A hinged sheet-steel cover on a machine's head needs something to shut against. Behind the cover is a 10 mm aluminium plate, and the inside of the shut cover lies 112 mm in front of it. A pot magnet holds the cover: 16 mm in diameter, 4.5 mm thick, 40 N. It is fixed with an M4 x 12 countersunk screw, of which 7.8 mm comes out behind the magnet. Your part sets the magnet at the right distance.

It is fixed from the back of the plate, through a 4.5 mm hole, by an M4 screw that stands 10 mm out in front. Moving tools pass on both sides, so stay within 12 mm of the hole's axis. The operator opens the cover at every reload and sometimes lets it slam or knocks the part sideways. One per machine, 60 a year.

The distance settles the length: 112 - 4.5 = 107.5 mm from plate to magnet. The rest is a plain post with two spanner flats, so I cut it from 10 mm bright 6061-T6 rod and machine only the ends and the flats.

Each end is faced square and drilled and tapped M4, 14 mm deep. That takes the 10 mm of screw at the plate and the 7.8 mm at the magnet without either one bottoming. Both ends are alike, so it can't be fitted the wrong way round. A 0.5 mm chamfer takes off the sharp edge.

At 10 mm there are 3 mm of wall round the thread, and the post stays inside the magnet's own outline, well clear of the tools. A sideways knock of 20 N at the tip gives 20 x 107.5 = 2,150 N mm at the foot. On the tapped section's modulus of 96 mm³ that is 22 MPa. The magnet's 40 N only pulls along the axis.

The foot stays shut under that knock only if its screw is tight: on a face 9 mm outside and 4.5 mm inside, it takes 2,150 / 1.41 = 1,525 N of clamping. Tightening the M4 to 2.5 N m gives about 3,100 N. A plain round post can't be trusted to stand still for that. The foot grips the plate at a mean radius of 3.5 mm with 3,100 x 0.14 x 3.5 = 1,520 N mm. At a friction of 0.14 the thread passes on only 3,100 x 0.40 = 1,240 N mm, but in a dry thread, at 0.20, it is 3,100 x 0.52 = 1,610 N mm, and the post turns. The magnet's screw turns the post the way that tightens the foot, but undoing it turns the post the way that loosens it.

So two flats, 8 mm across and 8 mm long, take a spanner, which holds the post whenever either screw is turned. They lie halfway up, in solid rod between the two threads, and leave both ends alike. The sideways knock gives 20 x 57.75 = 1,155 N mm at their lower edge; on a modulus of 83 mm³ that is 14 MPa, less than at the foot.

The part in CadQuery (millimetres):

```python
"""Cover pillar."""

import cadquery as cq

MAGNET_T = 4.5
LEAD_IN = 0.5  # chamfer on both ends
COVER_T = 1
COVER_Z = 113
PILLAR_D = 10
PILLAR_TAP = 14
FLATS, FLATS_L = 8, 8  # two spanner flats halfway up: width across and length
PILLAR_L = COVER_Z - COVER_T - MAGNET_T

pillar = (
    cq.Workplane("XY")
    .circle(PILLAR_D / 2)
    .extrude(PILLAR_L)
    .faces("<Z or >Z")
    .edges()
    .chamfer(LEAD_IN)
    .faces("<Z")
    .workplane()
    .hole(4, PILLAR_TAP)
    .faces(">Z")
    .workplane()
    .hole(4, PILLAR_TAP)
)

flats = (
    cq.Workplane("XY", origin=(0, 0, PILLAR_L / 2))
    .pushPoints([(s * (FLATS + PILLAR_D) / 2, 0) for s in (-1, 1)])
    .box(PILLAR_D, PILLAR_D, FLATS_L)
)

result = pillar.cut(flats)
```
